We need the glowing ring round a power button; it carries light from green lamps on a board to the outer skin.

Measure from the button's axis and from the panel's seat plane. The panel has a round recess, 29.4 across, behind that plane. In front of it a slot runs through to the skin, between diameters 24.0 and 27.0, closed over 40 degrees at the bottom. The skin is curved: 2.5 in front of the seat at the middle, about 1.9 at the sides. The lamp board is 3.2 behind the seat.

The button's flange, 22 across, moves 0.6 inwards inside the ring. At the bottom it has a tab 2 wide that reaches to radius 12.3, and the ring must stop it from turning. The ring is bonded in. It carries no load, but sees dew. 30,000 a year.

Light has to pass from the lamps to the skin in one piece, so the ring is moulded in polycarbonate, tinted green.

The visible part runs from 24.2 to 26.8 across and leaves 0.1 to the slot on each side. It is open over 40 degrees at the bottom, where the panel bridges the slot. Its front is cut to the curve of the skin and sits flush.

Behind the seat a full flange, 22.6 to 29 across and 1.3 thick, joins the ends, gives the bond its area and faces the lamp board from 1.9 away. Its bore clears the button's flange by 0.3. A notch 2.4 wide, cut to radius 12.6, takes the button's tab with 0.2 on each side, so the button slides but can't turn.

The model, in build123d:

```python
"""Light ring. A light guide over the green lamps; a notch in its flange keeps the button from turning.

It is drawn where it sits in the product: the button's axis runs along X at Y 0, Z 122.4, the panel's seat plane is X -47.5, the skin lies towards -X, and Z is up.
"""

import functools
import math
from build123d import *

HALF_W, HALF_D, HEIGHT, BODY_Z = 50.2, 30.35, 183.6, 7.5
ROWS = [(BODY_Z, 34.5, 12), (8.8, 39.7, 18), (12.4, 43.8, 23.3), (16, 45.9, 25.3), (24, 48.2, 27.3), (35, 49.4, 28.5), (58, 50.1, 29.7), (100, HALF_W, HALF_D),
        (122, 50, 30.2), (149, 49.3, 29.2), (160, 48.4, 28.1), (167, 47.1, 27.2), (171, 45.6, 26.4), (174.5, 43.6, 25.3), (178, 40, 23.6), (180.5, 35.5, 21.3),
        (182.2, 28, 17), (183.1, 18, 11), (HEIGHT, 5, 3)]  # height, half width, half depth
PLAN = [(1, 0), (0.996, 0.27), (0.982, 0.52), (0.952, 0.69), (0.882, 0.79), (0.76, 0.86), (0.55, 0.935), (0.28, 0.985), (0, 1)]  # a quarter of each section
DRAFT = 1
BUTTON_Z = 122.4
BUTTON_D = 19.4
RING_D = (24.2, 26.8)
RING_GAP = 40
KEY_SEAT_X = -47.5
CUT, KEEP = Mode.SUBTRACT, Mode.INTERSECT


def tan(degrees):
    return math.tan(math.radians(degrees))


def across(x):
    return Plane.YZ.offset(x)


def rect(x0, x1, y0, y1):
    return [(x0, y0), (x1, y0), (x1, y1), (x0, y1)]


def outline(points, radius=0):
    with BuildSketch(mode=Mode.PRIVATE) as sketch:
        turn = sum(a[0] * b[1] - a[1] * b[0] for a, b in zip(points, points[1:] + points[:1]))
        Polygon(*(points if turn > 0 else points[::-1]), align=None)
        if radius:
            fillet(sketch.vertices(), radius)
    return sketch.sketch


def pad(on, shape, height, draft=0, radius=0, mode=Mode.ADD):
    """Extrudes an outline from a plane, narrowing by the draft."""
    face = (on * (outline(shape, radius) if isinstance(shape, list) else shape)).face()
    way = on.z_dir * math.copysign(1, height)
    extrude(face if face.normal_at().dot(way) > 0 else -face, abs(height), taper=draft, mode=mode)


def turn(profile, mode=Mode.ADD, at=Plane.XY):
    """Revolves a profile of (radius, height) about the plane's normal."""
    face = Plane(at.origin, at.x_dir, -at.y_dir) * outline(profile)
    revolve(face.face(), Axis(at.origin, at.z_dir), mode=mode)


def even(rows, count):
    """Rows at even steps, on curves that pass through the given ones and never overshoot them."""
    steps = [math.dist(a[:2], b[:2]) for a, b in zip(rows, rows[1:])]
    rates = [[(v - u) / h for u, v in zip(a, b)] for a, b, h in zip(rows, rows[1:], steps)]
    slopes = [rates[0], *([2 * p * q / (p + q) if p * q > 0 else 0 for p, q in zip(a, b)] for a, b in zip(rates, rates[1:])), rates[-1]]
    out = []
    for i in range(count):
        s, k = i * sum(steps) / (count - 1), 0
        while k < len(steps) - 1 and s > steps[k]:
            s, k = s - steps[k], k + 1
        t, h = s / steps[k], steps[k]
        out.append([(1 + 2 * t) * (1 - t) ** 2 * a + t * (1 - t) ** 2 * h * p + t * t * (3 - 2 * t) * b + t * t * (t - 1) * h * q for a, b, p, q in zip(rows[k], rows[k + 1], slopes[k], slopes[k + 1])])
    return out


def skin_rows(inset):
    mid = (HEIGHT + BODY_Z) / 2
    return [(mid + (z - mid) * (1 - inset / (HEIGHT - mid)), a * (1 - inset / HALF_W), b * (1 - inset / HALF_D)) for z, a, b in even(ROWS, 44)]


def section(plan, a, b, z, ways, x0=0, lean=(0, 0)):
    """A smooth line through a plan of unit size, a wide and b deep. It leans along x, and both ways along y, for draft."""
    run = [0]
    for p, q in zip(plan, plan[1:]):
        run.append(run[-1] + math.hypot((q[0] - p[0]) * HALF_W, (q[1] - p[1]) * HALF_D))
    tangents = [Vector(x * a / HALF_W, y * b / HALF_D, lean[0] * x * a / HALF_W) for x, y in ways]
    return Edge.make_spline([Vector(x0 + x * a, y * b, z + lean[0] * x * a + lean[1] * abs(y) * b) for x, y in plan], tangents, parameters=run, scale=False)


def closed_section(quarter, a, b, z, fall=0):
    side = quarter[::-1] + [(x, -y) for x, y in quarter[1:]]
    plan = side + [(-x, y) for x, y in side[-2::-1]]
    return Wire([section(plan, a, b, z, [(1, 0), (1, 0)], lean=(0, -fall))])


@functools.cache
def pillow(inset=0):
    """The solid within the product's outer skin, or the room that lies so far inside it."""
    rows = skin_rows(inset)
    falls = [tan(DRAFT) * (k / len(rows)) ** 2 for k in range(len(rows) - 1)] + [0]  # towards the top, the sections fall away from the plane y = 0, for draft
    return Solid.make_loft([closed_section(PLAN, a, b, z, fall) for (z, a, b), fall in zip(rows, falls)])


def ring_sector(grow):
    with BuildSketch(mode=Mode.PRIVATE) as sector:
        with Locations((0, BUTTON_Z)):
            Circle(RING_D[1] / 2 + grow)
            Circle(RING_D[0] / 2 - grow, mode=CUT)
            half = RING_D[1] * tan(RING_GAP / 2)
            Polygon((0, -3 * grow), (-half, -RING_D[1] - 3 * grow), (half, -RING_D[1] - 3 * grow), align=None, mode=CUT)
    return sector.sketch


with BuildPart() as ring:
    pad(across(KEY_SEAT_X), ring_sector(0), -4)
    add(pillow(), mode=KEEP)
    turn(rect(BUTTON_D / 2 + 1.6, RING_D[1] / 2 + 1.1, 0, 1.3), at=Plane((KEY_SEAT_X, 0, BUTTON_Z), (0, 1, 0), (1, 0, 0)))
    pad(across(KEY_SEAT_X), rect(-1.2, 1.2, BUTTON_Z - BUTTON_D / 2 - 2.9, BUTTON_Z), 1.3, mode=CUT)

result = ring.part
```
